A welding cell of 3,100 kg stands on ten feet. Each foot is a 19 mm steel plate, 140 mm wide, that reaches 88 mm out from under a 12.7 mm side wall 190 mm high. We need the bracing between foot and wall, two pieces to a foot and 600 a year. Measured from the wall and the foot's centre line, an M20 anchor stands 54 mm out and 24 mm to one side, and an M20 levelling screw 36 mm out and 24 mm to the other; spanners need 100 mm of free width between the two pieces. On an uneven floor four feet may carry everything, which puts 7.6 kN on each levelling screw.

The screw's push acts 36 mm outside the wall: 7.6 kN x 36 mm = 274 N m. Left to the wall alone, over the foot's 140 mm, that bends it with 274,000 / 3,763 mm³ = 73 MPa, right at the weld. Two upright plates take it edgewise instead.

I cut them from 12.7 mm S235, 72 mm along the foot and 115 mm up the wall. Their middles are 127 mm apart and the screw stands 24 mm off the centre line, so the nearer one takes (63.5 + 24) / 127 = 69% of the moment: 189,000 / 28,000 mm³ = 7 MPa. Set flush with the foot's edges, a pair leaves 115 mm between them for the spanners.

The 72 mm leg stops 16 mm short of the foot's end, so the weld can run round its nose. Both tips end in 15 mm flats, because a sharp point would burn away under the arc. It is a flat laser-cut profile with no holes and no bend, and it fits either side of a foot.

CAD program (OpenSCAD, mm):

```openscad
// Foot gusset, drawn lying flat: x runs out from the wall, y up from the top of the foot, and z = 0 is the middle of its thickness.

$fn = 96;

T13 = 12.7;
FOOT_OUT = 72;
FOOT_GUSSET_H = 115;

size = [FOOT_OUT, FOOT_GUSSET_H];
nose = 15;

module plate() {
    linear_extrude(height = T13, center = true)
        polygon([
            [0, 0],
            [size[0], 0],
            [size[0], nose],
            [nose, size[1]],
            [0, size[1]]
        ]);
}

plate();
```
